Design the link that joins a bracelet's name plate to its chain. There are two per bracelet, so 100,000 a year.

Measured inward from the plate's end, there is a bar 1.2 mm wide, then a window 4.2 mm long. The window is 2.2 mm wide at the bar and opens to 4.2 mm within 1.3 mm. The plate is 1.6 mm thick.

On the other side hangs a chain link of 1.6 mm round wire, 3.8 mm wide inside. Its near end is turned 40° out of the chain's plane, as part of a left-hand twist.

Plate, link and chain must all lie flat together, and the joint must stay limp. Nothing may be wider than 8 mm. The pull is 50 N. It is worn on the skin, in sweat and water, and should look the same as the polished gold chain.

Lying flat is the hard part. The wire has to pass above and below a 1.6 mm bar. With 1.6 mm wire, to match the chain, its axis must stand 0.8 + 0.8 = 1.6 mm from the mid-plane on both sides.

A left-hand twist of 120° between the ends, with end bends of 2.4 mm radius on the centre line, brings the axis out to 1.8 mm. The far end is then turned 60° and meets the neighbour's 40°, so the wires cross at 100°, close to square.

The link is 9 mm long and 7.1 mm wide. Its 5.8 mm inside length takes the 1.2 mm bar and the neighbour's 1.6 mm wire with 3 mm left for movement.

It is bent from annealed 316 stainless wire, closed through plate and chain, and laser-welded there. The gold coat follows the weld, which would burn it.

The model, in CadQuery:

```python
"""End link."""

from math import cos, radians, sin, sqrt
import cadquery as cq

END_LINK = dict(wire=1.6, length=9, end_r=2.4, end_angle=50, twist=120)  # twisted further than the chain's own links (80), to clear the rails of the plate's window while it lies flat


def polar(r, angle, z=0):
    return cq.Vector(r * cos(radians(angle)), r * sin(radians(angle)), z)


def link_path(wire, length, end_r, end_angle, twist):
    """Centre line of an oval with a left-hand twist: two end bends in tilted planes, joined by pairs of side arcs."""
    centre = cq.Vector((length - wire) / 2 - end_r, 0, 0)
    tilt = radians(-twist / 2)

    def end(angle):
        p = polar(end_r, angle)
        return centre + cq.Vector(p.x, p.y * cos(tilt), p.y * sin(tilt))

    corner, heading = end(end_angle / 2), end(end_angle / 2 + 90) - centre
    k, m = corner.x * heading.x + corner.z * heading.z, corner.x**2 + corner.z**2
    side = cq.Vector(0, corner.y + (k + sqrt(k**2 + m * heading.y**2)) / heading.y, 0)  # where the side arcs meet smoothly
    bend = cq.Edge.makeThreePointArc(end(-end_angle / 2), end(0), corner)
    flank = cq.Edge.makeTangentArc(corner, heading, side)
    origin = cq.Vector(0, 0, 0)
    axes = (cq.Vector(1, 0, 0), cq.Vector(0, 1, 0), cq.Vector(0, 0, 1))
    return [bend, flank, bend.rotate(origin, axes[2], 180), *[flank.rotate(origin, axis, 180) for axis in axes]]


size = END_LINK

loop = cq.Workplane()
for arc in link_path(**size):
    section = cq.Workplane(cq.Plane(origin=arc.startPoint(), normal=arc.tangentAt(0)))
    loop = loop.union(section.circle(size["wire"] / 2).sweep(arc))

result = loop
```
